- Piston and rod in one, for a hand-pumped jack. Datum: the floor of the cylinder's bore, with the ram home.
- Cylinder: bore 30 mm, oil at up to 81 MPa. Two oil ports open in the floor, more than 10 mm from its centre, and must never be covered. The cylinder's copper packing lies on the floor too, 2 mm thick with a 28.3 mm hole, so its edge juts into the bore.
- Cap: its inner face, 99.8 mm from the floor, must stop the ram after 74.8 mm of travel, against 57 kN. The rod leaves through a 22 mm hole with an O-ring in it. The cap is fitted over the rod's free end.
- Crosshead: a 16 mm socket, 12 mm deep, with its floor at 136.65 mm. It takes the full thrust on that floor. A 4 mm pin crosses it 5 mm before the floor and only keeps the two together.
- 100,000 a year.

The stop fixes the head: 99.8 − 74.8 = 25 mm long. It is ground to 29.95 mm, and its groove, 5.5 mm wide with a 24.7 mm root, holds a 3 mm O-ring and a backup ring. A nose 16 mm across and 2.5 mm long rests on the floor, leaves the ports open and keeps the head 0.5 mm off the packing.

The rod is 21.92 mm, so the head keeps a shoulder about 4 mm wide to meet the cap. Near its end the rod tapers to 20 mm, which leads it through the cap's O-ring without cutting it.

The last 13 mm is a 15.8 mm spigot, 1 mm longer than the socket is deep, so that it reaches the floor. Its cross hole is 4.5 mm, loose on the pin, so that the flat end carries the thrust. The hole leaves about 125 mm², stressed to 57,000/125 = 456 MPa.

That calls for 42CrMo4 at 34 HRC. The ram is cold headed to save turning away the rod, then turned, drilled, hardened, and ground where it slides.

The part in CadQuery (millimetres):

```python
"""Ram."""

import math

import cadquery as cq

PLAY = 0.2
REAR = cq.Vector(22, 45)
PIVOT = cq.Vector(218, 111)
ARM_LOW = -16
CRANK, CRANK_ANGLE = 60, -88


def crank_pin(angle):
    """The crosshead's place at an angle of the jack's lift arm, from the shaft that the cylinder's base tilts on, 42 mm behind the bore's floor."""
    a = math.radians(CRANK_ANGLE + angle)
    return PIVOT + cq.Vector(CRANK * math.cos(a), CRANK * math.sin(a)) - REAR


RAM_IN = crank_pin(ARM_LOW).Length
BORE = 30
BORE_FLOOR = 42
RAM_D, RAM_HEAD, RAM_NOSE, RAM_GROOVE, RAM_GLAND = 22, 25, 2.5, 5.5, 5.5
RAM_ROOT = 24.7
SPIGOT_D = 16
SPIGOT_SHORT = 3
RAM_PIN = 4
RAM_PIN_AT = 8
RAM_EYE = RAM_PIN + 0.5  # loose on the pin, so that the spigot's end carries the thrust
RAM_L = RAM_IN - SPIGOT_SHORT - BORE_FLOOR

head, rod, spigot = BORE - 0.05, RAM_D - 0.08, SPIGOT_D - PLAY

# (diameter, z)
ram_profile = [
    (0, 0),
    (16, 0),
    (16, RAM_NOSE),
    (head - 1, RAM_NOSE),
    (head, RAM_NOSE + 0.5),
    (head, RAM_GROOVE),
    (RAM_ROOT, RAM_GROOVE),
    (RAM_ROOT, RAM_GROOVE + RAM_GLAND),
    (head, RAM_GROOVE + RAM_GLAND),
    (head, RAM_HEAD),
    (rod, RAM_HEAD),
    (rod, RAM_L - 16),
    (RAM_D - 2, RAM_L - 13),
    (spigot, RAM_L - 13),
    (spigot, RAM_L - 0.5),
    (spigot - 1, RAM_L),
    (0, RAM_L),
]

ram = (
    cq.Workplane("XZ")
    .polyline([(d / 2, z) for d, z in ram_profile])
    .close()
    .revolve(360, (0, 0), (0, 1))
)

eye = (
    cq.Workplane("YZ", origin=(0, 0, RAM_L + SPIGOT_SHORT - RAM_PIN_AT))
    .circle(RAM_EYE / 2)
    .extrude(SPIGOT_D, both=True)
)

result = ram.cut(eye)
```
